- Job: stiffen the overhanging front edge of a kitchen worktop, so that a person can sit on it.
- Datum: the worktop's upper surface and the front face of its nose.
- The worktop is 1.2 mm stainless sheet. Its nose turns down at the front and back in a 14 mm hem, whose upper side lies 52.8 mm below the datum. Inside bend radii are 2 mm.
- A flat upright frame stands 57 mm behind the nose's front face. The worktop is welded to its top edge.
- Worst load: 900 N down on the front edge, right over one stiffener.
- Wet cleaning; hidden from view.
- Four to a table, 305 mm apart: 6,000 a year.

The load acts 57 mm in front of the frame, so the moment is 900 × 57 = 51,300 Nmm. A 300 mm width of bare worktop has a section modulus of 300 × 1.2² / 6 = 72 mm³ and would see 710 MPa, far past yield. An upright web fills the space between worktop and hem, 51.6 mm high. At 1.2 mm thick its modulus is 532 mm³, which brings the stress to 96 MPa.

At the rear I fold a 25 mm flange that bears flat on the frame, so the web's edge does not dent it. The flange only pushes there, because the worktop's own weld takes the pull. The two front corners are cut off by 4 mm to clear the bends of the nose.

The material is 304, laser cut with one fold, so that it welds to the worktop and does not rust out of sight.

The model, in CadQuery:

```python
"""Gusset. z runs up from the floor, with the worktop's upper surface at WORK; y runs back from the nose's front face."""

import cadquery as cq

WORK = 914
NOSE = 54
TOP_R = 2
T = 1.2
LAP = 25
FACE = 57

# Sheet folded along z, with an inside radius of T
result = (
    cq.Workplane("XY", origin=(0, 0, WORK - NOSE + T))
    .moveTo(0, T)
    .lineTo(0, FACE - 2 * T)
    .tangentArcPoint((-2 * T, FACE), relative=False)
    .lineTo(-LAP, FACE)
    .lineTo(-LAP, FACE - T)
    .lineTo(-2 * T, FACE - T)
    .tangentArcPoint((-T, FACE - 2 * T), relative=False)
    .lineTo(-T, T)
    .close()
    .extrude(NOSE - 2 * T)
    .faces("<Y")
    .edges("|X")
    .chamfer(2 * TOP_R)
)
```
